This lid closes the gear pocket under a gripper and holds the outer end of the gear's axle. Depths count up from the housing's underside.
- Pocket: 21 mm bore. A 1 mm bore circlip bears on the lid's outer face at 2.5.
- O-ring 19 × 1 keeps coolant out.
- Axle: a 5 m6 hardened pin, 14 long. Its far end must lie between 17 and 19, in the housing.
- Shims with 8 mm bores and a wave washer with 8.2 lie between 5.5 and 7.1 and need centring. The washer pushes the lid outward with 25 N.
- Gear: from 7.1, with a recess 10 across and 1.3 deep round the axle.
- The gear can load the axle with 426 N, about 60% of it at this end.
- Lid and axle come out together for service.
- 500 a year.

The lid fills the space from the circlip at 2.5 to the shims at 5.5, so its disc is 3 thick. At 20.97 across it slides into the pocket, and a groove 19.4 across squeezes the O-ring by 0.2.

A 7.9 boss centres the shims and the washer. It runs on to 8.0, inside the gear's recess and 0.4 short of its floor. This gives the pin a seat 4 mm deep: 256 N / (5 × 4) is about 13 MPa. The seat is bored 4.97 for a press fit and starts 1.5 from the outer face, which puts the pin's far end at 18.

An M3 thread runs in from outside to the pin. A screw in it pulls out lid and axle together, and the pressed pin closes the hole against coolant. I turn the lid from brass, with rim, groove and seat in one chucking, so that the axle stands square.

The model, in CadQuery:

```python
"""Pinion cover; z counts inward from its outer face, which lies 2.5 above the housing's underside."""

import cadquery as cq

LEAD = 0.3  # lead-in chamfer
PLAY = 0.03  # running and locating fits, taken off the shaft
POCKET_D = 21
CAP_T, CAP_M = 3, 3
CAP_BOSS_D, CAP_BOSS_H, CAP_FLOOR, CAP_SEAT_D = 7.9, 5.5, 1.5, 4.97
CAP_GROOVE_D, CAP_GROOVE_W, CAP_GROOVE_Z = 19.4, 1.3, 0.8

groove = (
    cq.Workplane("XY", origin=(0, 0, CAP_GROOVE_Z))
    .circle(POCKET_D / 2)
    .circle(CAP_GROOVE_D / 2)
    .extrude(CAP_GROOVE_W)
)

cap = (
    cq.Workplane("XY")
    .circle((POCKET_D - PLAY) / 2)
    .extrude(CAP_T)
    .faces(">Z")
    .edges()
    .chamfer(LEAD)
    .faces(">Z")
    .workplane()
    .circle(CAP_BOSS_D / 2)
    .extrude(CAP_BOSS_H - CAP_T)
    .cut(groove)
    .faces(">Z")
    .workplane()
    .hole(CAP_M)  # thread for pulling the cover out; the pressed axle shuts it
    .faces(">Z")
    .workplane()
    .hole(CAP_SEAT_D, CAP_BOSS_H - CAP_FLOOR)
    .faces(">Z")
    .edges(cq.selectors.RadiusNthSelector(0))
    .chamfer(LEAD)
)

result = cap
```
